Oil pressure pushes a motor's shaft forward with 3.2 kN. Needle rollers pass that force to this ring, which has to hand it on to the housing.

What surrounds it:
- The needles roll on its rear face between radius 9.8 and 13.6 mm.
- The housing supports it in front only from radius 14.2 outward, because a shaft seal has to pass through there. The seal ends 0.3 mm ahead of the support.
- The housing's bore is 30 mm, and the ring is slid in from the rear.
- A 17 mm shaft turns inside at up to 1,950 rpm and mustn't touch it.
- 5.5 mm of length is free between support and needles.

It runs in mineral oil. The needles must bear over their full length, so the ring has to stay flat to about a milliradian. A mechanic should not be able to fit it the wrong way round.

Load and support lie about 2.9 mm apart in radius, so the force tries to dish the ring. Its twist is F e R / (2π E I). With 3.2 kN, a mean radius of 12 mm and a thickness of 5.5 mm, that is 1 milliradian. A 3 mm ring would twist six times as much.

Needles need a hard track, so it is 100Cr6, turned from bar, hardened through, and ground on both faces and the rim.

The outside is 29.98 mm, so the housing's bore centres it. The inside is 18 mm and stays 0.5 mm clear of the shaft all round. The support is narrow, so the rim's edges are broken by only 0.1 mm. That leaves 63 mm² in contact, at 50 MPa. The inner edges, which carry nothing, have 0.3 mm chamfers. Both faces are alike, so either may face the needles.

The part in FreeCAD (millimetres):

```python
"""Thrust race. Raceway of the needles. It goes in after the shaft seal, bridges its seat and takes the thrust to the housing's shoulder, either way round."""

import FreeCAD as App
import Part
from FreeCAD import Vector

EDGE = 0.3  # chamfer of the inner edges
RACE = (18, 29.98, 5.5)  # thick enough to stay flat under the needles; the bore centres it clear of the shaft
RACE_EDGE = 0.1  # its rim is only just broken, since it bears there

inside, outside, thickness = RACE
race = Part.makeCylinder(outside / 2, thickness)
race = race.cut(Part.makeCylinder(inside / 2, thickness))

rims = [e for e in race.Edges
        if isinstance(e.Curve, Part.Circle) and abs(e.Curve.Radius - outside / 2) < 1e-4]
race = race.makeChamfer(RACE_EDGE, rims)
mouths = [e for e in race.Edges
          if isinstance(e.Curve, Part.Circle) and abs(e.Curve.Radius - inside / 2) < 1e-4]
race = race.makeChamfer(EDGE, mouths)

result = race
Part.show(result)
```
